Under a hand-set laser head, this piece surrounds the beam's last stretch, lets the cooling air out downwards and carries the gauge that sets the focus. Measured from the beam's axis and the head's lower face, the head is 50 x 55 mm with 2.5 mm bevels at its rear corners, and has M3 threads 21 mm to the right, 23.5 mm ahead and behind, and 21 mm to the left, 23.5 mm behind; a lens tube 18 mm across ends 22.5 mm down, and the focus lies 38.5 mm down. The gauge, 7 mm wide and 5 thick, turns on a 3 mm pin 25 mm ahead and 22.5 mm down, reaches 16 mm from it, folds up flush with the front, and is braked by a 1 mm rubber ring squeezed to 0.8 at each side. While the focus is set the head's 6 N rests on it; 3,000 a year are made.

The shield continues the head's outline, so it is a second hollow extrusion in aluminium 6063-T6, faced to 26.5 mm. It ends 4 mm below the lens tube, which protects the tube's end, and 12 mm above the focus, where the gauge still reaches the work.

The front wall is 7.5 mm thick. The gauge's well takes 5 mm, and 2.5 mm remain to shut in the light. The well is 8.6 mm wide, for the gauge and both squeezed rings, and runs 3 mm past the folded tip, so that a fingernail finds it.

The pin's hole enters from the left side and ends blind past the well. It crosses the front left corner, so only the other three corners carry screws, with their heads sunk from below.

The rest is left open: about 1,800 mm² round the tube for the air. The outer edges of both ends are chamfered by 0.5 mm.

CAD program (CadQuery, mm):

```python
"""Shield. Its lower end lies on z = 0 and the head's lower face at z = 26.5; the beam runs along the z axis, and the front is towards -y."""

import cadquery as cq

CLEAR = {2: 2.4, 3: 3.4, 4: 4.5}  # clearance holes
EDGE = 0.5
CORNER = 1
TIP_HEAD = (6, 3.2)
VEE = 2.5  # the bevels at the head's rear corners, which the shield continues
MODULE_W = 50
MODULE_D = 55
SHIELD_H = 26.5
SHELL_WALL, SHELL_PORT, SHELL_BOSS, SHIELD_FRONT = (1.5, 3), (21, 23.5), 2.8, 7.5
GAUGE_W = 7
GAUGE_T = 5
GAUGE_Z = 4
GAUGE_SLOT = 23
SCALLOP = (14, 0.6)
GAUGE_GAP = 0.8  # on each side an O-ring of 1 is squeezed to this, and brakes the gauge


def prism(corners, height):
    """An upright prism through corners (u, v, radius)."""
    body = cq.Workplane("XY").polyline([c[:2] for c in corners]).close().extrude(height)
    for u, v, r in corners:
        body = body.edges(cq.selectors.NearestToPointSelector((u, v, height / 2))).fillet(r)
    return body


def mirrored(half):
    """The corners of one half, and the same mirrored in u."""
    return half + [(-u, *rest) for u, *rest in half[::-1]]


MODULE_OUTLINE = mirrored([(MODULE_W / 2, -MODULE_D / 2, CORNER), (MODULE_W / 2, MODULE_D / 2 - VEE, CORNER), (MODULE_W / 2 - VEE, MODULE_D / 2, CORNER)])
SHELL_INNER = (MODULE_W / 2 - SHELL_WALL[0], MODULE_D / 2 - SHELL_WALL[1])
SHELL_PORTS = [(u, v) for u in (-SHELL_PORT[0], SHELL_PORT[0]) for v in (-SHELL_PORT[1], SHELL_PORT[1])]
SHIELD_PORTS = SHELL_PORTS[1:]  # the gauge's pin passes the fourth corner
GAUGE_Y = (GAUGE_T - MODULE_D) / 2
GAUGE_PIN = (3, 30, 6.5)  # diameter, length, and how far it reaches past the middle


def shield_cavity():
    (w, d), (x, y), front = SHELL_INNER, [s - SHELL_BOSS - 1.2 for s in SHELL_PORT], SHIELD_FRONT - MODULE_D / 2
    return prism(mirrored([(w, front, 2), (w, y, 1), (x, y, 3), (x, d, 1)]), SHIELD_H)


front_plane = cq.Workplane("XZ", origin=(0, -MODULE_D / 2, 0))

gauge_well = (
    front_plane.center(0, (GAUGE_SLOT - 6) / 2)
    .rect(GAUGE_W + 2 * GAUGE_GAP, GAUGE_SLOT + 6)
    .extrude(-GAUGE_T)
    .edges("|Y")
    .fillet(3.2)
)
scallop = (
    cq.Workplane("XZ", origin=(0, -MODULE_D / 2, GAUGE_Z))
    .circle(SCALLOP[0] / 2)
    .extrude(-SCALLOP[1])
)
gauge_pin_hole = (
    cq.Workplane("YZ", origin=(-MODULE_W / 2, GAUGE_Y, GAUGE_Z))
    .circle(GAUGE_PIN[0] / 2)
    .extrude(MODULE_W / 2 + GAUGE_PIN[2] + 0.5)
)
screws = cq.Workplane("XY").pushPoints(SHIELD_PORTS).circle(CLEAR[3] / 2).extrude(SHIELD_H)
screw_heads = cq.Workplane("XY").pushPoints(SHIELD_PORTS).circle(TIP_HEAD[0] / 2).extrude(TIP_HEAD[1])

result = (
    prism(MODULE_OUTLINE, SHIELD_H)
    .faces("<Z or >Z")
    .edges()
    .chamfer(EDGE)
    .cut(shield_cavity())
    .cut(gauge_well)
    .cut(scallop)
    .cut(screws)
    .cut(screw_heads)
    .cut(gauge_pin_hole)
)
```
